In a printer's feeder this lever presses 1.75 mm filament against a toothed wheel, 11.1 mm across, with at least 35 N, and a thumb opens it. From the wheel's axis and the feeder's mounting face (right, back, up), it turns on a 5 mm bush at (-15.5, -15.5) between faces 3 and 14 mm up; filament enters from the left at 6.2 mm forward and 9.5 up, and the pinch roller is a 623 bearing (3 × 10 × 4 mm) at that height on an M3 screw, over a 0.5 mm shim. A spring, 6 mm across, 30 mm long when free and 6.6 N/mm, pushes left from a seat at (13.5, 9.3, 9.5), and an M3 screw head 5.5 mm across at (-15.5, 15.5) is there to limit the swing; 2,000 levers are needed a year.

The roller needs a low arm under it, while spring and filament guide need metal all round them at the roller's height, so the lever is milled in steps from 6061-T6 flat bar and anodised. At 10.8 mm thick it has 0.1 mm of play above and below.

The roller's arm is cut down to 3.9 mm, which puts the bearing's middle at filament height. Its M3 thread is 11.8 mm in front of the wheel's axis. That leaves a 1.25 mm gap, so the filament always lifts the lever slightly and takes the spring's force.

A 2.5 mm deep pocket seats the spring at 26 mm length, 26 N, with the lever at its stop. With arms of 24.8 and 15.5 mm, the pinch starts at 26 × 24.8 / 15.5 = 42 N. Filament lifts the roller by up to 1.75 - 1.25 = 0.5 mm, which shortens the spring by another 0.8 mm, to 32 N. The pinch is then up to 32 × 24.8 / 15.5 = 51 N, and a little less as the teeth bite in.

A curved slot, 5.6 mm wide, fits over the stop screw's head and allows 6°. That opens the gap by 1.6 mm to 2.9 mm, enough to thread filament. The long end gives the thumb about 43 mm of leverage. A 2.5 mm hole with a 5 mm funnel guides the filament to the roller.

CAD program (CadQuery, mm):

```python
"""Feeder lever. Pivots on a motor screw; the low arm carries the pinch bearing, and a slot over another screw's head limits the swing."""

import math

import cadquery as cq

LEAD_IN = 0.3
DRILL_POINT = 0.3  # height of a 118 degree point over its diameter
MOTOR_HOLES = 31
BEARING_623 = (3, 10, 4)
FILAMENT_Y, FILAMENT_Z = -6.2, 9.5
PINCH_Y, PINCH_SHIM = -11.8, 0.5
LEVER_Z, LEVER_BACK, LEVER_FACE, LEVER_SWING = (3.1, 13.9), -20.5, -10, 6
LEVER_INLET = 2.5
LEVER_FUNNEL = 5
STOP_SLOT = 5.6
BUSH_D = 5
SPRING_Y = 9.3
SPRING_POCKET = (6.2, 2.5)
LEVER_PIVOT, LEVER_STEP = (-MOTOR_HOLES / 2, -MOTOR_HOLES / 2), -7
PINCH_Z = FILAMENT_Z - BEARING_623[2] / 2


def lever_blank(z0, z1):
    points = [(LEVER_BACK, LEVER_BACK, 4.5), (-4, LEVER_BACK, 4), (5.5, -14, 4), (4, -7, 4), (LEVER_FACE, -9, 2.5), (LEVER_FACE, 21, 4), (-15, 34, 2), (-21, 34, 2), (-24, 19, 6), (-24, 11, 6), (LEVER_BACK, 3, 10)]
    blank = cq.Workplane("XY", origin=(0, 0, z0)).polyline([p[:2] for p in points]).close().extrude(z1 - z0)
    for x, y, radius in points:
        corner = cq.selectors.NearestToPointSelector((x, y, (z0 + z1) / 2))
        blank = blank.edges("|Z").edges(corner).fillet(radius)
    return blank


def stop_slot(height):
    def polar(radius, angle):
        a = math.radians(angle)
        return radius * math.cos(a), radius * math.sin(a)

    inner, outer = MOTOR_HOLES - STOP_SLOT / 2, MOTOR_HOLES + STOP_SLOT / 2
    start, middle, end = 90, 90 + LEVER_SWING / 2, 90 + LEVER_SWING
    return (
        cq.Workplane("XY", origin=(*LEVER_PIVOT, 0))
        .moveTo(*polar(outer, start))
        .threePointArc(polar(outer, middle), polar(outer, end))
        .threePointArc(
            tuple(c + t for c, t in zip(polar(MOTOR_HOLES, end), polar(STOP_SLOT / 2, end + 90))),
            polar(inner, end),
        )
        .threePointArc(polar(inner, middle), polar(inner, start))
        .threePointArc(
            tuple(c + t for c, t in zip(polar(MOTOR_HOLES, start), polar(STOP_SLOT / 2, start - 90))),
            polar(outer, start),
        )
        .close()
        .extrude(height)
    )


def spring_pocket(d, depth):
    """A blind hole along -X, ending in the drill's point."""
    return (
        cq.Workplane("XY", origin=(LEVER_FACE, SPRING_Y, FILAMENT_Z))
        .polyline([(0, 0), (0, d / 2), (-depth, d / 2), (-depth - DRILL_POINT * d, 0)])
        .close()
        .revolve(360, (0, 0), (1, 0))
    )


z0, z1 = LEVER_Z
step = cq.Workplane("XY", origin=(LEVER_STEP, -25, PINCH_Z - PINCH_SHIM)).box(10 - LEVER_STEP, 25, z1, centered=False)

lever = (
    lever_blank(z0, z1)
    .cut(step)
    .cut(stop_slot(z1))
    .copyWorkplane(cq.Workplane("XY", origin=(0, 0, z1)))
    .pushPoints([LEVER_PIVOT])
    .cskHole(BUSH_D, BUSH_D + 2 * LEAD_IN, 90)
    .copyWorkplane(cq.Workplane("XY", origin=(0, 0, z1)))
    .pushPoints([(0, PINCH_Y)])
    .hole(3)
    .copyWorkplane(cq.Workplane("ZY", origin=(LEVER_BACK, FILAMENT_Y, FILAMENT_Z)))
    .pushPoints([(0, 0)])
    .cskHole(LEVER_INLET, LEVER_FUNNEL, 90)
    .cut(spring_pocket(*SPRING_POCKET))
)

result = lever
```
